The flat reducer that tilts a robot's wrist is open on its input side. This piece closes it, keeps its grease in and carries the input shaft. Heights run outward from the reducer's face, which is 90 mm across with a 49 mm opening and lies in a 91 mm bore. Six M4 x 20 screws on an 80 mm circle pass through cover and reducer into the arm, and must clamp both; 5 mm of their length is free for the cover. The 8 mm shaft runs in two sealed bearings, 19 mm across and 6 mm wide, between heights 0 and 12. A belt pulls on it with up to 100 N at 19 mm. The pulley's hub, 10.6 mm across, meets the outer bearing at 12 mm, and its wider body turns from 13.75 mm. 300 a year.

The bearings must be concentric with the reducer, so the rim that centres the cover in the 91 mm bore and the bearing seat are turned in one set-up. 6061 machines well.

The belt acts outside both bearings. With their centres at 3 and 9 mm, 100 N at 19 mm puts 100 x 16/6 = 267 N on the outer one and 167 N on the inner. The boss round them is 28 mm across, which leaves 4.5 mm of wall.

Both bearings go in from the reducer's side against a lip at 12 mm. The lip's 16 mm bore clears the pulley's hub, and the boss ends at 13.2 mm, 0.55 mm short of the turning pulley. The rim is 5 mm thick, as the screws allow. A groove for a 56 x 2 mm O-ring lies inside the screw circle, so grease can't reach the screw holes.

The part in CadQuery (millimetres):

```python
"""J5 input cover."""

import cadquery as cq

FIT, LEAD = 0.04, 0.5  # play of a spigot, lead-in chamfer
SNUG = 0.016
FACE_GROOVE = {2: 1.5, 3: 2.4}  # its depth for each cord
CLEARANCE = {2.5: 2.9, 3: 3.4, 4: 4.5, 5: 5.5, 6: 6.6, 8: 9, 10: 11, 12: 13.5, 16: 18}
J5_O_RING = 56
J5_INPUT_BEARING = (8, 19, 6)


def face_groove(bore, cord=3):
    """For the O-ring that keeps the grease inside a bolt circle."""
    return cq.Workplane("XY").circle(bore / 2 + cord + 0.5).circle((bore - 1) / 2).extrude(FACE_GROOVE[cord])


def spigot(d, play=FIT):
    return (d - play) / 2


SEAT_698 = (J5_INPUT_BEARING[1] - SNUG) / 2

flange = cq.Workplane("XY").circle(spigot(91)).extrude(5).edges("%CIRCLE").chamfer(LEAD)
boss = cq.Workplane("XY").circle(14).extrude(13.2).faces(">Z").edges().chamfer(1)
bore = cq.Workplane("XY").circle(8).extrude(13.2)
seat = cq.Workplane("XY").circle(SEAT_698).extrude(12)
screw_holes = cq.Workplane("XY").polarArray(40, 30, 360, 6).circle(CLEARANCE[4] / 2).extrude(5)

result = (
    flange.union(boss)
    .cut(bore)
    .cut(seat)
    .faces("<Z").edges(cq.selectors.RadiusNthSelector(0)).chamfer(0.3)
    .cut(screw_holes)
    .cut(face_groove(J5_O_RING, 2))
)
```
